This piece hangs a spring clip under a clothes hanger's frame and lets it swing. Both ends are attached by hand, without tools, and must not come off in use.

Take the top of the frame's bar as datum. The bar is round, 2.8 mm thick and 6.5 mm long, in a window of the same width that is open for 8.5 mm above the datum. The frame's underside is 4 mm below the datum.

The clip hangs on a steel ring of 1.6 mm wire, which runs parallel to the bar where you hold it. When pinched, the clip's two handles reach 22 mm above the wire and close on your piece from both sides. Keep it under 5 mm thick there, and leave at least 12 mm between handles and frame for fingers.

It carries 3 N, and a 20 N tug must not break it. Wet, sunny, cheap. We use 3,000,000 a year.

At three million a year a flat PP moulding with a straight pull is the natural choice: two hooks that open opposite ways, with an oval loop between them. The grade must have a UV stabiliser: plain PP turns brittle in the sun, and the hooks and the gate would crack. The handles land on the loop's faces. Thickness is 4.2 mm, which turns freely in the 6.5 mm window.

From bar to wire is 41.7 mm. Less 22 mm of handle and 4 mm of frame, that leaves about 16 mm for fingers.

The strands are 3.5 mm wide with well-rounded edges. A 20 N tug acts 5 mm from the shank's centre: 100 Nmm on about 6.6 mm³ is 15 MPa, or about 22 with the hook's curve and the direct pull.

The upper hook is closed by an 8 mm springy gate. Its throat is about 2.1 mm, so the bar pushes it 0.7 mm aside, at no more than 1.5 × 2 × 0.7/8² = 3.3% strain. The lower throat is 0.6 mm, and there the hook's tail springs 1.0 mm to let the wire in.

The model, in CadQuery:

```python
"""Link. Lies in the XY plane and hangs toward -Y; the top hook opens toward +X, the bottom one toward -X."""

from math import cos, radians, sin, tan
import cadquery as cq

LINK_W, STRAND, LINK_EDGE, SHANK_ROOT_R = 13.5, 3.5, 1.4, 1.5
LINK_T = 4.2
LINK_L, LOOP_L = 46, 16  # on the strand's centre line
TAIL_L, TAIL_FLARE = 5.3, 12  # the top tail flares, to let the bar in
BARB_T, BARB_TIP = 2.4, 0.8
BARB_L, BARB_W, BARB_LEAN, WIRE_THROAT = 4, 3.5, 25, 0.6  # laps inside the bottom tail
GATE_L, GATE_W, GATE_LEAN, BAR_THROAT = 8, 2, 6, 2  # the top barb runs on as a springy gate that ends just under the bar


def slope(angle):
    return tan(radians(angle))


LINK_MIDDLE = (STRAND - LINK_L) / 2

r = (LINK_W - STRAND) / 2
loop_end = (LOOP_L + STRAND) / 2


def hook(flare):
    """Shank, bow and round-ended tail."""
    a = radians(flare)
    tail = TAIL_L + r * a
    bow_y = LINK_L / 2 - r
    outer, inner = r + STRAND / 2, r - STRAND / 2

    def on_tail(radius, along):
        return (radius * cos(a) + along * sin(a), bow_y + radius * sin(a) - along * cos(a))

    return (
        cq.Workplane("XY")
        .moveTo(-outer, 0)
        .lineTo(-outer, bow_y)
        .threePointArc((0, bow_y + outer), on_tail(outer, 0))
        .lineTo(*on_tail(outer, tail))
        .threePointArc(on_tail(r, tail + STRAND / 2), on_tail(inner, tail))
        .lineTo(*on_tail(inner, 0))
        .threePointArc((0, bow_y + inner), (-inner, bow_y))
        .lineTo(-inner, 0)
        .close()
        .extrude(LINK_T / 2, both=True)
    )


link = cq.Workplane("XY").slot2D(LOOP_L + STRAND, LINK_W, 90).extrude(LINK_T / 2, both=True)
for turn, flare in ((0, TAIL_FLARE), (180, 0)):
    link = link.union(hook(flare).rotate((0, 0, 0), (0, 0, 1), turn))
link = link.cut(
    cq.Workplane("XY").slot2D(LOOP_L - STRAND, LINK_W - 2 * STRAND, 90).extrude(LINK_T / 2, both=True)
)

shank_roots = cq.selectors.NearestToPointSelector(
    (STRAND / 2 - r, loop_end, 0)
) + cq.selectors.NearestToPointSelector((r - STRAND / 2, -loop_end, 0))
link = link.edges(shank_roots).fillet(SHANK_ROOT_R)
link = link.faces("|Z").edges().fillet(LINK_EDGE)

# bar and ring are led in along a barb's flank, and meet its point on the way out
for turn, length, width, lean, throat in (
    (0, GATE_L, GATE_W, GATE_LEAN, BAR_THROAT),
    (180, BARB_L, BARB_W, BARB_LEAN, WIRE_THROAT),
):
    tip_x, tip_y = r - STRAND / 2 - throat, loop_end + length
    drop = length + LINK_EDGE / 2
    root_x, root_y = tip_x - slope(lean) * drop + (width - BARB_TIP) / 2, tip_y - drop
    barb = (
        cq.Workplane("XY")
        .polyline([(tip_x, tip_y), (tip_x - BARB_TIP, tip_y), (root_x - width, root_y), (root_x, root_y)])
        .close()
        .extrude(BARB_T / 2, both=True)
    )
    link = link.union(barb.rotate((0, 0, 0), (0, 0, 1), turn))

result = link.translate((0, LINK_MIDDLE, 0))
```
